Operators start, pause and stop a benchtop robot at a small box on the side of its housing. This piece is the shell that carries the controls.

Datum: middle of the front face; z up, x to the rear, y toward the housing.
- Three push buttons with 16 mm barrels on the front: z 31, 0, −31.
- A 12 mm lamp above them: z 59.
- An emergency stop with a 16 mm barrel on top, x 35.5. It is struck with the palm and fits panels up to 3.5 mm.
- A folded back piece closes the housing side and the rear. It is 51.8 mm wide and ends 71 mm behind the front. Its upper edge, at z 74.6, can prop the top.
- The back piece has M3 nuts behind the front face at y 19, z ±55.5, and behind the outer side at x 63.5, z ±55.5.

It is wiped daily. Make 200 a year.

Four faces are needed: front, top, bottom and outer side. The back piece supplies the other two. One blank of 1.21 mm stainless 304, cut by laser and folded three times, gives all four without a weld. Brushed stainless stands the daily wiping.

The shell is 152 mm high, 53 mm wide and 71 mm deep, so the back piece's 51.8 mm fits inside the outer wall. The underside of the top sheet lies 0.2 mm above the back piece's edge. When the stop is struck, the sheet bends by that much and then rests on the edge.

The buttons and the stop share one hole size, 16.2 mm, and the lamp gets 12.2 mm. The four screw holes are 3.8 mm for M3, because their nuts sit on another folded piece and both sets of folds vary.

The model, in CadQuery:

```python
"""Button box, drawn lying on its front: from the middle of the front face, x is up, y away from the housing and z to the rear."""

import cadquery as cq

CLEARANCE = {3: 3.4, 4: 4.5, 5: 5.5, 8: 9}
SHEET, BEND = 1.21, 1.3  # the sheet's thickness and the inside radius of its folds
SEAM = 0.2  # gap at a folded corner
BOX_D = 71
BOX_W = 53
BOX_H = 152
BOX_SCREW_PITCH, BOX_SCREW_IN = 111, 7.5
BUTTON_PITCH = 31
LAMP_RISE = 59
BUTTON_HOLE = 16.2
LAMP_HOLE = 12.2


def block(x, y, z):
    """A box; each side is a span (from, to) or a width about 0."""
    spans = [side if isinstance(side, tuple) else (-side / 2, side / 2) for side in (x, y, z)]
    size = [b - a for a, b in spans]
    return cq.Workplane("XY").box(*size, centered=False).translate(tuple(a for a, b in spans))


edge = BEND + SHEET
length, width = BOX_H / 2, BOX_W / 2
screw_hole = CLEARANCE[3] + 0.4

# The front with the walls at its two ends
across = (-width, width - edge)
front = (
    block(BOX_H, across, (0, BOX_D))
    .edges("|Y and <Z").fillet(edge)
    .cut(block(BOX_H - 2 * SHEET, across, (SHEET, BOX_D)).edges("|Y and <Z").fillet(BEND))
)

# The wall at +y, with a strip of the front
along = BOX_H - 2 * edge
side = (
    block(along, (0, width), (0, BOX_D))
    .edges("|X and >Y and <Z").fillet(edge)
    .cut(block(along, (0, width - SHEET), (SHEET, BOX_D)).edges("|X and >Y and <Z").fillet(BEND))
)

box = front.union(side)

# Above the folds the walls close up at the corners; the one at +y laps the others
rise = (edge + SEAM, BOX_D)
end = block((length - SHEET, length), (-width, width - SHEET - SEAM), rise)
box = (
    box.union(end)
    .union(end.mirror("YZ"))
    .union(block(BOX_H - 2 * SEAM, (width - SHEET, width), rise))
)

# Buttons, lamp and stop button
box = (
    box.cut(cq.Workplane("XY").rarray(BUTTON_PITCH, 1, 3, 1).circle(BUTTON_HOLE / 2).extrude(SHEET))
    .cut(cq.Workplane("XY").center(LAMP_RISE, 0).circle(LAMP_HOLE / 2).extrude(SHEET))
    .cut(cq.Workplane("YZ", origin=(length, 0, BOX_D / 2)).circle(BUTTON_HOLE / 2).extrude(-SHEET))
)

# Screws through the front and the wall at +y
box = (
    box.cut(
        cq.Workplane("XY", origin=(0, BOX_SCREW_IN - width, 0))
        .rarray(BOX_SCREW_PITCH, 1, 2, 1).circle(screw_hole / 2).extrude(SHEET)
    )
    .cut(
        cq.Workplane("XZ", origin=(0, width, BOX_D - BOX_SCREW_IN))
        .rarray(BOX_SCREW_PITCH, 1, 2, 1).circle(screw_hole / 2).extrude(SHEET)
    )
)

result = box
```
